A pallet truck's low base needs a floor on its right side, to carry a sprung castor and three electrical units. Positions are x to the right and y to the rear of the steering axis, in mm.

- It is welded inside a bent wall whose inner face runs through (225, -190), (347, -107) and (347, 213), with 12 mm inside bend radii.
- Castor housing at (252, -71): 30 mm spigot, and six M8 screws on a 56 circle, the first toward +x.
- M4 screws for the units at (268, 87), (268, 149), (327, 86), (327, 154), (251, 187) and (339, 187).
- The drive unit turns within a 180 radius of the axis. An 8 mm wall round it, 192 from the axis on the inside, is welded on top of this floor. At y = 62 to 70 it turns outward and runs to the bent wall.
- A frame column fills x 175 to 195, y 44 to 137.
- A lift lever with its outer face at x = 208 rises past the deck's underside behind y = 60. Behind y = 164 its axle and the ribs that hold it move up and down past the floor too, and reach x = 235.5.
- The castor can push up with 1.5 kN. Its wheel trails 25 mm from its stem and swings all round.
- 300 a year.

The castor decides the thickness. Its stem stands 95 mm from the wall and its wheel can trail 25 mm farther in, so it pushes up with 1.5 kN as much as 120 mm from the wall. If a 200 mm wide strip carried that alone, 8 mm plate would see 1500 x 120/2133 = 84 MPa, which S235 takes easily.

A flat laser-cut plate gives every edge and the castor's holes in one cut. The laser only marks the six M4 holes, which are then drilled 3.3 mm and tapped: holes under half the plate's thickness don't cut cleanly. The outer edge follows the wall's inner face, bends included, so the plate locates itself for welding.

The inner edge is cut back for what moves. It stays 191 mm from the steering axis, outside the drive unit's sweep but still under the wall round it. It passes the column at x = 200 or more. From y = 52 it slants outward from x = 209 to 216 to let the lever rise, then steps out to 240, which clears the lever's axle by 4.5 mm. The strip left behind still holds all three electrical units.

The castor's spigot hole is 30.5 mm, and its screw holes are 9 mm.

The part in build123d (millimetres):

```python
"""Right deck."""

import math
from build123d import *

SIDES = (-1, 1)
CLEAR = {3: 3.4, 4: 4.5, 5: 5.5, 6: 6.6, 8: 9.0, 10: 11.0}
BASE_X, BASE_FRONT, BASE_REAR = 357, -200, 213
BASE_CHAMFER = ((BASE_X, -112), (228, BASE_FRONT))
BASE_T = 10
BASE_BEND = 12
DECK_T = 8
DECK_RELIEF_X = (209, 216)  # the inner edge slants from the first x to the second, away from the lift lever, which rises past it
WING_Y = 62
SKIRT_T = 8
CASTOR_X = 252
CASTOR_Y = -71
CASTOR_PCD = 56
HOUSING_SPIGOT = 30
CONTACTOR, FUSE, CONVERTER = ((268, 118), 90, 74, 50, 72), ((327, 120), 90, 80, 32, 38), ((295, 187), 0, 100, 44, 32)
MODULE_EAR = 6


def polar(radius, angle, centre=(0, 0)):
    return (centre[0] + radius * math.cos(math.radians(angle)), centre[1] + radius * math.sin(math.radians(angle)))


def ring(pcd, count, start=0, centre=(0, 0)):
    return [polar(pcd / 2, start + 360 * k / count, centre) for k in range(count)]


def inset(corners, d, closed=True):
    """Corners (x, y, radius) moved by d to the left of their line."""
    moved = []
    for k, b in enumerate(corners):
        a, c = corners[k - 1], corners[(k + 1) % len(corners)]
        u, v = (Vector(*b[:2]) - Vector(*a[:2])).normalized(), (Vector(*c[:2]) - Vector(*b[:2])).normalized()
        if not closed:
            u, v = (v if k == 0 else u), (u if k == len(corners) - 1 else v)
        shift = Vector(-u.Y - v.Y, u.X + v.X) * (d / (1 + u.dot(v)))
        radius = b[2] - math.copysign(1, u.cross(v).Z) * d if len(b) > 2 and b[2] else 0
        moved.append((b[0] + shift.X, b[1] + shift.Y, radius))
    return moved


def outline(corners):
    """A face from corners (x, y) or (x, y, radius)."""
    area = sum(a[0] * b[1] - a[1] * b[0] for a, b in zip(corners, corners[1:] + corners[:1]))
    with BuildSketch() as sketch:
        Polygon(*[p[:2] for p in corners[:: 1 if area > 0 else -1]], align=None)
        for p in corners:
            if len(p) > 2 and p[2]:
                fillet(sketch.vertices().sort_by_distance((p[0], p[1], 0))[0], p[2])
    return sketch.sketch.face()


def pad(face, z0, z1, plane=Plane.XY, taper=0):
    """Adds a face, extruded from z0 to z1 along the plane's normal."""
    return extrude(plane.offset(z0) * face, abs(z1 - z0), dir=plane.z_dir * (z1 - z0), taper=taper)


def holes(d, centres, z0=-2000, z1=2000, plane=Plane.XY):
    with Locations(*[plane.location * Pos(*c, (z0 + z1) / 2) for c in centres]):
        Cylinder(d / 2, abs(z1 - z0), mode=Mode.SUBTRACT)


def module_screws(module):
    centre, turn, length = module[:3]
    return [polar(s * (length / 2 - MODULE_EAR), turn, centre) for s in SIDES]


BASE_LINE = [(-BASE_X, BASE_REAR), *[(s * x, y, BASE_BEND + BASE_T) for s in SIDES for x, y in BASE_CHAMFER[::-s]], (BASE_X, BASE_REAR)]


def deck_outline(side):
    outer = inset(BASE_LINE, BASE_T, closed=False)[3:]
    inner = [(240, BASE_REAR), (240, WING_Y + SKIRT_T), (DECK_RELIEF_X[1], WING_Y + SKIRT_T), (DECK_RELIEF_X[0], 52), (202, 52), (172, -140), (122, outer[0][1])]
    return outline([(side * p[0], *p[1:]) for p in outer + inner])


with BuildPart() as deck:
    pad(deck_outline(1), -DECK_T, 0)
    holes(HOUSING_SPIGOT + 0.5, [(CASTOR_X, CASTOR_Y)])
    holes(CLEAR[8], ring(CASTOR_PCD, 6, 0, (CASTOR_X, CASTOR_Y)))
    holes(4, [c for module in (CONTACTOR, FUSE, CONVERTER) for c in module_screws(module)])

result = deck.part
```
